The right side of a toy bird's head needs a light-coloured patch that sets off the eye. Work from the floor up, and forward from a cross plane through the body.

The patch is sewn to the stuffed head, whose half width shrinks from 27 mm at 54 mm forward to 16 mm at 80 mm. An embroidered eye, 9 mm long and 7 mm high, is sewn on at 61.5 mm forward and 40.5 mm up, and must lie wholly on the patch. A felt cheek flap, 21 mm tall, is sewn to the head just behind the patch, with its front edge at 55 mm forward. A throat patch, from 62 to 81 mm forward, comes up to 31 mm from below. The beak starts at 85 mm.

Cats lick and chew here, so no edge may lift. 100,000 are needed each year.

White plush, 1.5 mm thick, gives the contrast and lies on the head as an appliqué, die cut and sewn down round its edge.

The neighbours suggest two of its edges. On the head's surface the rear edge starts at about 55.2 mm, close in front of the cheek flap. The lower edge starts at about 31 mm height and has risen to about 31.2 mm where the throat patch begins, so the two don't overlap. From that corner the patch is about 19 mm high at the rear and about 25 mm long. Its upper edge runs down toward the beak as the head narrows, and it ends short of the beak's seam. The eye sits in the taller rear part, with plush all round it.

No edge may lift, so the upper and front edge is cut square to the head. A single flat plane would cut it at a slant, and all along that edge the patch would thin to nothing, 1.5 mm clear of the head. At the rear only the last 1.4 mm or so would lift, but from about 73 mm forward the whole patch would be off the head, as far as a tip near 80 mm. Instead the cut turns with the head: it leans well up at the rear, where the head rounds over, and hardly at all at the front. A short front edge, about 8 mm high, ends the patch near 79 mm. The edge keeps the full 1.5 mm thickness, and all of it lies on the head and can be sewn down.

CAD program (build123d, mm):

```python
"""Right eye patch, in its own frame.

The origin lies inside the head, 20 mm right of the bird's middle, 54.5 mm forward and 31.5 mm above the floor.
y runs forward, turned 7 degrees inward; z runs up, leaning 5 degrees outward.
"""

import functools
import math
from build123d import *

APPLIQUE = 1.5
TIP_R = {"wing": 3, "beak": 2}
BODY = [(-82, -5, 5, 28, 30, 32, 2.2), (-78, -6.5, 6.5, 27.5, 30, 32.5, 2.2), (-75, -15, 15, 22, 33, 41, 2.2), (-67, -25, 25, 13, 37, 48, 2.2),
        (-54, -32, 32, 4, 39, 52, 2.3), (-37, -38, 38, 1, 38, 55, 2.3), (-20, -43.5, 43.5, 0.5, 34, 58, 2.3), (0, -45, 45, 0, 31, 62, 2.2),
        (15, -44, 44, 0.5, 30, 64, 2.2), (27, -39, 39, 4, 31, 62, 2.2), (35, -33.5, 33.5, 9, 32, 58, 2.1), (41, -30, 30, 14, 33, 55, 2.1)]
HEAD = [(29, -33, 33, 9.5, 32, 57, 2.1), (35, -33, 33, 9.5, 32, 57.5, 2.1), (45, -31, 31, 11, 34, 58.5, 2.1), (54, -27, 27, 13.5, 35, 57.5, 2.1),
        (64, -22, 22, 17, 36, 54, 2.1), (72, -18.5, 18.5, 20, 37, 52, 2.1), (80, -16, 16, 23, 37, 51, 2.1), (85, -11.5, 11.5, 26, 36, 46, 2.1), (88, -6, 6, 31, 36, 41, 2)]
BEAK = [(81, -11.5, 11.5, 25.5, 33, 46, 2.1), (85, -11, 11, 26, 33, 45, 2.1), (96, -9, 9, 27, 32, 41.5, 2.1), (102.5, -6.5, 6.5, 28, 32, 38.5, 2), (105, -3, 3, 30, 32.5, 35, 2)]
WING = [(35, -32, 24, -16, -1, 16, 2), (41, -31, 23, -15, -1, 14.5, 2), (52, -31, 23, -12.5, -2, 12.5, 2.3), (73, -24, 24.5, -11, -3, 12, 2.4),
        (97, -13, 26, -11, -3, 11, 2.4), (110, -4, 24, -10, -3, 9, 2.3), (117, 2, 20, -7, -2, 6, 2.1), (120, 7, 15, -4, -1, 2, 2)]  # heights from its seam
PATCH_AT, PATCH_YAW, PATCH_ROLL = (20, 54.5, 31.5), 7, 5  # the patch's origin, inside the head, and how its frame turns in to the beak and leans out
# The patch's corners: forward, up, and how far each moves forward and up for every mm outward, so that the upper and front edge is square to the head
PATCH_CORNERS = [(0, 0, 0, 0), (25, 0, 0.3, 0), (25, 8, 0.3, 0.2), (0, 19.5, 0, 1.3)]
RIGHT_PATCH, LEFT_PATCH = [Pos(way * PATCH_AT[0], *PATCH_AT[1:]) * Rot(0, 0, way * PATCH_YAW) * Rot(0, way * PATCH_ROLL, 0) for way in (1, -1)]


def stations(rows, count):
    """Rows at even steps, on a smooth curve that passes through the given ones and never overshoots them."""
    steps = [math.dist(a[:6], b[:6]) for a, b in zip(rows, rows[1:])]
    rates = [[(v - u) / h for u, v in zip(a, b)] for a, b, h in zip(rows, rows[1:], steps)]
    slopes = [rates[0], *([2 * p * q / (p + q) if p * q > 0 else 0 for p, q in zip(a, b)] for a, b in zip(rates, rates[1:])), rates[-1]]
    for i in range(count):
        s, k = i * sum(steps) / (count - 1), 0
        while k < len(steps) - 1 and s > steps[k]:
            s, k = s - steps[k], k + 1
        t, h = s / steps[k], steps[k]
        yield [(1 + 2 * t) * (1 - t) ** 2 * a + t * (1 - t) ** 2 * h * p + t * t * (3 - 2 * t) * b + t * t * (t - 1) * h * q
               for a, b, p, q in zip(rows[k], rows[k + 1], slopes[k], slopes[k + 1])]


def ring(row, along, count=20):
    """Points round one row's section."""
    place, start, end, low, widest, high, fullness = row
    points = []
    for k in range(count):
        angle = math.tau * (k - 2.5) / count
        c, s = math.cos(angle), math.sin(angle)
        r = (abs(c) ** fullness + abs(s) ** fullness) ** (-1 / fullness)
        across, z = (start + end + (end - start) * r * c) / 2, widest + r * s * (high - widest if s > 0 else widest - low)
        points.append(Vector(place, across, z) if along == "x" else Vector(-across, place, z))
    return points


def skinned(rings, inset, way):
    """A smooth solid through rings of points that follow each other along way, drawn in all over by inset."""
    wires, last = [], len(rings) - 1
    for i, points in enumerate(rings):
        behind, ahead = rings[max(i - 1, 0)], rings[min(i + 1, last)]
        rounds = [(points[(k + 1) % len(points)] - p).normalized() + (p - points[k - 1]).normalized() for k, p in enumerate(points)]
        points = [p - inset * r.cross(a - b).normalized() for p, r, a, b in zip(points, rounds, ahead, behind)]
        if i in (0, last):
            level = rings[i][0].dot(way) + (-inset if i else inset)
            points = [p + way * (level - p.dot(way)) for p in points]
        wires.append(Wire([Edge.make_spline(points, periodic=True, parameters=list(range(len(points) + 1)))]))
    return Solid.make_loft(wires)


@functools.cache
def stuffed(name, inset=0.0):
    """The outside of body, head, beak or right wing; with inset, what lies that far under it."""
    rows, along, count = {"body": (BODY, "y", 22), "head": (HEAD, "y", 14), "beak": (BEAK, "y", 10), "wing": (WING, "x", 20)}[name]
    way = Vector(1, 0, 0) if along == "x" else Vector(0, 1, 0)
    shape = skinned([ring(row, along) for row in stations(rows, count)], inset, way)
    if name in TIP_R and not inset:
        return shape.fillet(TIP_R[name], shape.faces().sort_by(Axis((0, 0, 0), way))[-1].edges())
    return shape


def patch_room():
    """The room inside the patch's edge, from within the head to outside it. It widens outward as the head's curve does."""
    return Solid.make_loft([Wire.make_polygon([(x, y + x * forward, z + x * up) for y, z, forward, up in PATCH_CORNERS]) for x in (-5, 10)], ruled=True)


def panel(outside, inside, seams):
    """The cloth between two surfaces, as far as its seams."""
    with BuildPart() as part:
        add(outside)
        add(seams, mode=Mode.INTERSECT)
        add(inside, mode=Mode.SUBTRACT)
    return part.part


def under_patch(inset=0.0):
    """The head, in the right eye patch's own frame."""
    return RIGHT_PATCH.inverse() * stuffed("head", inset)


@functools.cache
def make_right_eye_patch():
    return panel(under_patch(-APPLIQUE), under_patch(), patch_room())


result = make_right_eye_patch()
```
